Design the floor of a laboratory refrigerator's chamber, which is kept at +2 to +14 °C, wiped with 70% ethanol and rinsed with water that leaves through a drain. Taking the middle of its front edge at the upper face as datum, the side walls' inner faces are at ±266.5 mm and the back wall's at 709 mm; the joints to these walls must hold water and keep out the foam poured behind them. A plastic strip along the door opening grips the front 5 mm in a slot 0.9 mm wide. The drain sleeve is centred 159 mm back; its body is 19 mm across and its flange 46 mm across and 1.5 mm thick, and water must run over that flange without a step up. Rigid foam, about 82 mm thick, supports the floor from below. We build 2,000 cabinets a year, with one floor each.

Ethanol, rinse water and a welded joint all point to 304 stainless. With foam under the whole area, 0.6 mm is enough.

The sheet is punched, then folded up 12 mm at the sides and back. These rims are welded to the walls, above the rinse water; only at the corners must weld fill gaps. At each back corner the folds leave a hole 2.6 mm square through the floor, which must be filled with weld over a copper backing before the foam is poured. The folds have a 2 mm inside radius, which a cloth can follow better than a sharp corner.

The front edge stays flat, because it has to enter the strip's 0.9 mm slot. For the same reason the side rims start 6 mm back, 1 mm behind the strip. Ahead of them the flat sheet runs out to ±266.5 mm over its front 5 mm, so that it meets the side walls and is welded to them. If it ended at the side folds, it would stop 2.6 mm short of each wall, too wide a gap to weld well in 0.6 mm sheet without a backing, and a thick bead would not enter the slot. Even the narrow weld must be dressed flat there, as the slot is only 0.3 mm wider than the sheet is thick. The 1 mm slit that remains ahead of each side rim is welded shut over a copper backing and dressed flat too.

Round the drain the sheet is pressed down 1.5 mm, with a flat 48 mm across. The sleeve's 46 mm flange drops into it and finishes level with the floor; on a flat sheet it would stand up as a 1.5 mm dam. Round the flange a groove remains, 1 mm wide at the bottom and 2.5 mm at the top, which would hold water against a step up. It is filled with neutral-cure silicone, which stands water and ethanol, level with the floor, when the sleeve is set. The rest of the floor is level, so the last water has to be wiped toward the drain.

The part in FreeCAD (millimetres):

```python
"""Liner floor.

The middle of its front edge at the upper face, the brief's datum, lies at (0, 3, 228); y runs to the back and z up.
"""

import math

import FreeCAD as App
import Part
from FreeCAD import Vector

BASE, ROOF = 145, 1855
SHEET = 0.6
OPEN_W, OPEN_H, ROOM = 533, 1544, 712
LINER_FRONT = 3
LINER_LAP = 5
RIM = 12
COVE = 2
IX = OPEN_W / 2
MID = (BASE + ROOF) / 2
FLOOR = MID - OPEN_H / 2
DRAIN_Y, DISH_D, DISH_H = 162, 48, 1.5
SLEEVE_D = 19
BACK = COVE + SHEET


def flange(start, out, run):
    """An upturned rim with its coved bend, from a point on the sheet's outside edge along run."""

    def at(u, h):
        return start + out * u + Vector(0, 0, h)

    def middle(r):
        return at(-BACK + r * math.sqrt(0.5), BACK - r * math.sqrt(0.5))

    outline = [
        Part.Arc(at(-BACK, 0), middle(BACK), at(0, BACK)).toShape(),
        Part.makeLine(at(0, BACK), at(0, RIM)),
        Part.makeLine(at(0, RIM), at(-SHEET, RIM)),
        Part.makeLine(at(-SHEET, RIM), at(-SHEET, BACK)),
        Part.Arc(at(-SHEET, BACK), middle(COVE), at(-BACK, SHEET)).toShape(),
        Part.makeLine(at(-BACK, SHEET), at(-BACK, 0)),
    ]
    return Part.Face(Part.Wire(outline)).extrude(run)


def dish(z):
    return Part.makeCone(DISH_D / 2, DISH_D / 2 + DISH_H, DISH_H, Vector(0, DRAIN_Y, z - DISH_H))


z = FLOOR - SHEET
x = IX - BACK
y0, y1 = LINER_FRONT + LINER_LAP + 1, ROOM - BACK

sheet = Part.makeBox(2 * x, y1 - LINER_FRONT, SHEET, Vector(-x, LINER_FRONT, z))
front = Part.makeBox(2 * IX, LINER_LAP, SHEET, Vector(-IX, LINER_FRONT, z))  # meets the side walls ahead of the rims
west = flange(Vector(-IX, y0, z), Vector(-1, 0, 0), Vector(0, y1 - y0, 0))
east = flange(Vector(IX, y0, z), Vector(1, 0, 0), Vector(0, y1 - y0, 0))
north = flange(Vector(-x, ROOM, z), Vector(0, 1, 0), Vector(2 * x, 0, 0))
pan = sheet.multiFuse([front, west, east, north]).removeSplitter()

# the dish round the drain; silicone fills the groove left round the sleeve's flange
pan = pan.fuse(dish(z)).cut(dish(FLOOR))
drain = Part.makeCylinder((SLEEVE_D + 0.4) / 2, 24, Vector(0, DRAIN_Y, FLOOR - DISH_H - 12))

result = pan.cut(drain).removeSplitter()
Part.show(result)
```
